- Inside a packaging machine's cabinet, leads and a thin air hose run up and down behind the control panel. This part holds them by cable ties, in bundles up to 10 mm thick.
- Datum: an M8 bolt in the cabinet floor, at the floor's top face.
- Overhead, the underside of a steel bracket lies 497 mm above the floor. It has an M5 thread 38 mm behind the bolt, reached from below.
- The bundles should run about 60 mm behind the bolt, clear of the gauge and circuit board on the panel's back. Ties are needed at any height from 50 to 450 mm, on either side or in front.
- The load is only the leads' weight, but a pump at 2,800 rpm shakes the floor, and leads must not chafe.
- The cabinet is vented and the room damp. 600 a year.

Leads tied to a post that shakes will wear, so I fix this one at both ends. It is a strip 24 mm wide and 4 mm thick, folded to a C that stands between floor and bracket.

In 2 mm sheet it would still be too limber. With both ends held rigidly it would sway at about 42 Hz, and slower with leads on it, while the pump turns at 2,800 / 60 = 47 Hz; so the strip would swing further than the floor does, and the leads would chafe. The 4 mm sheet doubles the 42 Hz to about 84. Even leads half as heavy as the strip itself lower that only to 84 / √1.5 = 69 Hz, almost half as much again as the pump's 47. Both figures are for rigid ends. The foot can flex between its bolt and the upright, and the bracket can give a little, so the real ones lie somewhat lower; but the 69 Hz would have to fall by almost a third to meet the pump's 47.

A C of the full 497 mm would have no play under a welded bracket that may sit low. This one is 495 mm high overall, and washers on the M5 screw fill the gap above its head, 2 mm if the bracket sits true. That screw is 12 mm long: after 4 mm of sheet and 2 mm of washers, an 8 mm one would have only 2 mm left for the bracket's thread.

Both folds point forward. The 72 mm foot reaches the floor bolt and the 32 mm head reaches the bracket's thread, which leaves the upright about 60 mm behind the bolt, where the bundles run.

Eleven pairs of slots, 40 mm apart, give a tie point near any height. Each slot is 7 mm high and 3 mm wide, upright so that a strap passes through flat. A tie can go round the 7 mm bridge between two slots, or round the 5.5 mm of metal outside them, so bundles sit in front or on either edge.

Stainless steel 304 needs no coating in damp air. The strip is laser-cut with its slots, folded on the brake, and polished so that no edge cuts into a lead.

The model, in build123d:

```python
"""Lacing strip. The origin lies on the floor at the upright's rear face, 60 mm behind the bolt; y points to the rear and z up."""

from build123d import *

SKIN_Z = 115
SKIN_H = 535
SKIN = 1
ANGLE_T = 4
CASTOR_H = 130
PAD = (110, 100, 8)
FRAME_Z0, FRAME_Z1 = CASTOR_H + PAD[2], SKIN_Z + SKIN_H - SKIN
FLOOR = (850, 500, 2)
FLOOR_Z0 = FRAME_Z0 + ANGLE_T
FLOOR_Z = FLOOR_Z0 + FLOOR[2]
BRACKET_Z = FRAME_Z1 - 2 * ANGLE_T
LACING_W, LACING_T, LACING_Y, LACING_TABS, LACING_SCREW_Y = 24, 4, -122, (72, 32), -144  # 2 mm sheet would sway near the pump's 47 Hz
LACING_PLAY = 2  # under the bracket, filled with washers on the M5 x 12 screw
LACING_SLOT, LACING_PITCH, LACING_ROWS, LACING_H = (7, 3), (10, 40), 11, BRACKET_Z - FLOOR_Z - LACING_PLAY
PUMP_Y = -50
PUMP_FEET = (200, 264)
LACING_BOLT_Y = PUMP_Y - PUMP_FEET[1] / 2  # the floor bolt, in line with the pump's front feet
M3, M4, M5, M6, M8, M10, M10_FINE = (3, 0.5), (4, 0.7), (5, 0.8), (6, 1), (8, 1.25), (10, 1.5), (10, 1)  # ISO 261
CLEARANCE = {M3: 3.2, M4: 4.5, M5: 5.5, M6: 6.6, M8: 9, M10: 11, M10_FINE: 10.5}  # ISO 273
RIGHT = (1, 0, 0)
LEFT = (-1, 0, 0)
REAR = (0, 1, 0)
UP = (0, 0, 1)
DOWN = (0, 0, -1)
ON_BASE = (Align.CENTER, Align.CENTER, Align.MIN)
CUT = Mode.SUBTRACT


def at(origin, up=UP, right=None):
    """A place whose z points along up and whose x points along right."""
    return Location(Plane(origin, x_dir=right or (REAR if tuple(up) in (RIGHT, LEFT) else RIGHT), z_dir=up))


def boss(diameter, length, starts=((0, 0, 0),), way=UP, mode=Mode.ADD):
    """Cylinders from each start along way."""
    with Locations(*(at(start, way) for start in starts)):
        Cylinder(diameter / 2, length, align=ON_BASE, mode=mode)


def drill(diameter, depth, starts=((0, 0, 0),), way=UP):
    boss(diameter, depth, starts, way, CUT)


def profile(points, plane=Plane.XY):
    """A closed outline; a third number rounds that corner."""
    with BuildSketch(plane) as outline:
        flat = [p[:2] for p in points]
        clockwise = sum((b[0] - a[0]) * (b[1] + a[1]) for a, b in zip(flat, flat[1:] + flat[:1])) > 0
        Polygon(*(flat[::-1] if clockwise else flat), align=None)
        for x, y, radius in (p for p in points if len(p) == 3):
            fillet(outline.vertices().sort_by_distance((x, y, 0))[0], radius)
    return outline.sketch


def beside(points, distance):
    """The polyline that runs at a distance to the left of points."""
    points = [Vector(p) for p in points]
    normals = [(b - a).normalized().rotate(Axis.Z, 90) for a, b in zip(points, points[1:])]
    return [tuple(p + (a + b) * (distance / (1 + a.dot(b))))[:2] for p, a, b in zip(points, normals[:1] + normals, normals + normals[-1:])]


def folded(points, thickness, radius, plane=Plane.XY):
    """The section of a sheet with one face through points, the outside of its first bend. A third number gives a bend its own inner radius."""
    line = [p[:2] for p in points]
    lefts = [(Vector(b) - a).cross(Vector(c) - b).Z > 0 for a, b, c in zip(line, line[1:], line[2:])]
    radii = [p[2] if len(p) == 3 else radius for p in points[1:-1]]

    def face(run, outside):
        return [run[0], *((*p, r + thickness * (left == outside)) for p, r, left in zip(run[1:-1], radii, lefts)), run[-1]]

    return profile(face(line, lefts[0]) + face(beside(line, thickness if lefts[0] else -thickness), not lefts[0])[::-1], plane)


foot, head = LACING_TABS
with BuildPart() as part:
    extrude(folded([(-foot, 0), (0, 0), (0, LACING_H), (-head, LACING_H)], LACING_T, LACING_T, Plane.YZ), LACING_W / 2, both=True)
    with BuildSketch(Plane.XZ):
        with Locations((0, LACING_H / 2)), GridLocations(*LACING_PITCH, 2, LACING_ROWS):
            SlotOverall(*LACING_SLOT, rotation=90)
    extrude(amount=LACING_T, mode=CUT)
    drill(CLEARANCE[M8], LACING_T, [(0, LACING_BOLT_Y - LACING_Y)])
    drill(CLEARANCE[M5], LACING_T, [(0, LACING_SCREW_Y - LACING_Y, LACING_H)], DOWN)

result = part.part
```
